We want one part that carries a wheel and is driven from inside by three planet gears on fixed pins. Zero is the inboard face of the inner wheel bearing, plus outboard.

Two bearings, 70×110×13, lie at 0 to 13 and 32 to 45; their outer rings turn with your part. The planets, 36 teeth, module 1, run on a 54 mm circle from 14.6 to 30.4. A lip seal, 105×120×7, sits at −8 to −1. Fixed parts begin at −9.5. The wheel rim slides on from outboard: bore 140 mm, then a web from 43.5 to 49.5 with a 114.3 mm hole and eight M6 screws on a 130 mm circle. A grease cover presses into the outer end, at 110 mm.

Load: 4.9 kN upward, 2.9 kN sideways at the floor, 90 mm below the axis, and 162 N m. 400 a year.

The ring gear lies exactly between the two bearings, so I cut it into the hub and need no joint for the 162 N m. Planets of 36 teeth on a 54 mm circle call for 90 internal teeth.

The toothed land is 19 mm wide and 88 mm over its tips, and its two faces are the shoulders for the bearings. The 109.98 mm bearing bores are wider than the tooth roots, so the teeth can be broached straight through. Each mesh carries 162 / 0.045 / 3 = 1,200 N. I leave 42CrMo4 as bought, quenched and tempered, so no hardening distorts the seats.

The body is 139.96 mm outside and centres the rim over 52 mm. At the outer end it steps down to 114 mm for the rim's web, with M6 threads 12 mm deep in the step. The wheel then comes off while bearings, seal and cover stay shut. The outer bearing bore runs on to the end for the grease cover.

The part in CadQuery (millimetres):

```python
"""Hub. The second stage's ring gear, which carries the wheel.

z = 0 is its inboard end, at -8.5 in the brief; plus is outboard there too.
Sizes that end in _AT count from a plane 154.5 mm inboard of the brief's zero.
"""

import math
import cadquery as cq


def circle_of(pitch_d, count, first=0):
    """Evenly spaced places on a pitch circle."""
    turns = [math.radians(first + 360 * k / count) for k in range(count)]
    return [(pitch_d / 2 * math.cos(t), pitch_d / 2 * math.sin(t)) for t in turns]


LEAD = 0.5  # lead-in chamfer of bores and spigots
SLIP = 0.04  # pilots and plain bearings: comes off the shaft
TIGHT = 0.01  # bearing seats: comes off the bore twice
PITCH = {2.5: 0.45, 3: 0.5, 4: 0.7, 5: 0.8, 6: 1, 8: 1.25}  # ISO 261 coarse
TAP_DRILL = {2.5: 2.05, 3: 2.5, 4: 3.3, 5: 4.2, 6: 5, 8: 6.8}
HUB_BEARING = (70, 110, 13)  # 16014, 25 kN static; it runs in the gears' grease
THRUST_2 = (10, 24, 1)
HUB_SEAL = (105, 120, 7)
RIM_W = 58
RIM_AT = 146
RIM_WEB = 6
WHEEL_SCREWS = circle_of(130, 8, 22.5)  # M6
RING_TEETH = 90
BACKLASH = 0.05
MODULE_2 = 1
PLANET_2_W = 16
GEAR_2_AT = 168
BEARING_GAP = 0.5
AXLE_CAP_AT = GEAR_2_AT + PLANET_2_W + 2 * THRUST_2[2]
INNER_BEARING_AT, OUTER_BEARING_AT = GEAR_2_AT - BEARING_GAP - HUB_BEARING[2], AXLE_CAP_AT + BEARING_GAP
HUB_AT, HUB_L, HUB_D, HUB_SPIGOT_D, HUB_TAP = RIM_AT, RIM_W, 140, 114, 12
HUB_BORE, HUB_TEETH_D, HUB_SEAL_L = HUB_BEARING[1] - 2 * TIGHT, MODULE_2 * (RING_TEETH - 2), LEAD + HUB_SEAL[2]
HUB_TEETH_Z = (INNER_BEARING_AT + HUB_BEARING[2] - HUB_AT, OUTER_BEARING_AT - HUB_AT)
HUB = [(HUB_SEAL[1], 0, LEAD), (HUB_D - SLIP, 0, LEAD), (HUB_D - SLIP, HUB_L - RIM_WEB, 1), (HUB_SPIGOT_D, HUB_L - RIM_WEB),
       (HUB_SPIGOT_D, HUB_L, LEAD), (HUB_BORE, HUB_L, LEAD), (HUB_BORE, HUB_TEETH_Z[1]), (HUB_TEETH_D, HUB_TEETH_Z[1]),
       (HUB_TEETH_D, HUB_TEETH_Z[0]), (HUB_BORE, HUB_TEETH_Z[0]), (HUB_BORE, HUB_SEAL_L, LEAD), (HUB_SEAL[1], HUB_SEAL_L)]


def chamfered(corners):
    """A half section's corners as (radius, z), with their chamfers cut."""
    points, out = [cq.Vector(c[0] / 2, c[1]) for c in corners], []
    for k, (corner, here) in enumerate(zip(corners, points)):
        edge = corner[2] if len(corner) > 2 else 0
        near = (points[k - 1], points[(k + 1) % len(points)])
        out += [here + (other - here).normalized() * edge for other in near] if edge else [here]
    return [(p.x, p.y) for p in out]


def flank(module, teeth, inner_r, outer_r, thinning, count=3):
    """Points of a 20 degree involute flank, as (radius, angle from the tooth's middle)."""
    pressure = math.radians(20)
    base_r = module * teeth / 2 * math.cos(pressure)
    half = (math.pi / 2 - thinning / module) / teeth + math.tan(pressure) - pressure
    low, high = (math.sqrt(max(r * r / base_r**2 - 1, 0)) for r in (inner_r, outer_r))
    rolls = [math.sqrt(low**2 + (high**2 - low**2) * k / (count - 1)) for k in range(count)]
    return [(base_r * math.hypot(1, t), half - t + math.atan(t)) for t in rolls]


def polar(r, angle):
    return (r * math.cos(angle), r * math.sin(angle))


def toothed(module, teeth):
    """The outline of a ring gear's opening, with a tooth on +x."""
    inner_r, outer_r = module * (teeth / 2 - 1), module * (teeth / 2 + 1.25)
    side = flank(module, teeth, inner_r, outer_r, -BACKLASH)
    step = 2 * math.pi / teeth
    outline = cq.Workplane("XY").moveTo(*polar(inner_r, step / 2 - side[0][1]))
    for k in range(teeth):
        mid = (k + 0.5) * step
        up, down = [polar(r, mid - a) for r, a in side], [polar(r, mid + a) for r, a in reversed(side)]
        next_foot = polar(inner_r, mid + step - side[0][1])
        outline = (
            outline.threePointArc(up[1], up[2])
            .threePointArc(polar(outer_r, mid), down[0])
            .threePointArc(down[1], down[2])
            .threePointArc(polar(inner_r, mid + step / 2), next_foot)
        )
    return outline.close()


hub = cq.Workplane("XZ").polyline(chamfered(HUB)).close().revolve(360, (0, 0, 0), (0, 1, 0))
hub = hub.cut(toothed(MODULE_2, RING_TEETH).extrude(HUB_L))

# Blind threads, drilled three pitches deeper.
hub = (
    hub.copyWorkplane(cq.Workplane("XY", origin=(0, 0, HUB_L - RIM_WEB)))
    .pushPoints(WHEEL_SCREWS)
    .cboreHole(TAP_DRILL[6], 6, HUB_TAP, HUB_TAP + 3 * PITCH[6])
)

result = hub
```
